This part closes one end of a welded cart frame and backs its towing point, which pulls with up to 12 kN. Measured from the deck's underside and the cart's centreline, it meets two side skirts whose inner faces are 1,574 mm apart, two hollow beams 200 wide and 120 deep centred 371 out, a towing plate 170 wide reaching 100 down, two upright gussets 70 out and 150 deep, and on one cart end a lamp bracket whose underside is 205 down. An obstacle sensor sits 326 left of centre, seen from outside, and 85 down, with M4 screws 21 either side and a 6 mm cable coming through the beam behind; its hood takes M5 screws 48 either side, 71 and 105 down. Track stops rise to 315 below the deck and must pass underneath; 200 a year.

One flat plate does all of this, so it is laser-cut from 10 mm S355. Its six screw holes are then drilled, 3.3 mm for M4 and 4.2 mm for M5, and tapped, since a laser doesn't cut holes that narrow cleanly through 10 mm. At this volume a folded or built-up end would only add work.

It is 1,574 mm long, to fit between the skirts, and 225 deep. That covers the gussets and leaves 20 mm below the lamp bracket for its weld, while the track stops still pass 90 mm beneath.

The tow pull goes through the plate into the two gussets close behind the towing plate, so the wide span isn't asked to carry it in bending.

Ten millimetres gives the M5 threads two diameters of length, and the M4 more, so the sensor and hood need no nuts inside the closed beam. A 12 mm hole behind the sensor lets its cable straight into that beam, where nothing can snag it.

The part in build123d (millimetres):

```python
"""End plate."""

from build123d import *

DECK_W = 1600
DECK_LIP = 5
SKIRT_T = 8
END_T, END_H = 10, 225
SKIRT_X = DECK_W / 2 - DECK_LIP
INSIDE_X = SKIRT_X - SKIRT_T
SENSOR_X = -326
SENSOR_DROP = 85
SENSOR_SCREW = 21
SENSOR_WAY = 12
HOOD_SCREWS = [(x, y) for x in (-48, 48) for y in (-20, 14)]
END_TAPS = {
    5: [(SENSOR_X + x, y - SENSOR_DROP) for x, y in HOOD_SCREWS],
    4: [(SENSOR_X + side * SENSOR_SCREW, -SENSOR_DROP) for side in (-1, 1)],
}

with BuildPart() as plate:
    Box(2 * INSIDE_X, END_H, END_T, align=(Align.CENTER, Align.MAX, Align.MIN))
    with Locations((SENSOR_X, -SENSOR_DROP)):
        Hole(SENSOR_WAY / 2)
    for thread, places in END_TAPS.items():
        with Locations(*places):
            Hole(thread / 2)

result = plate.part
```
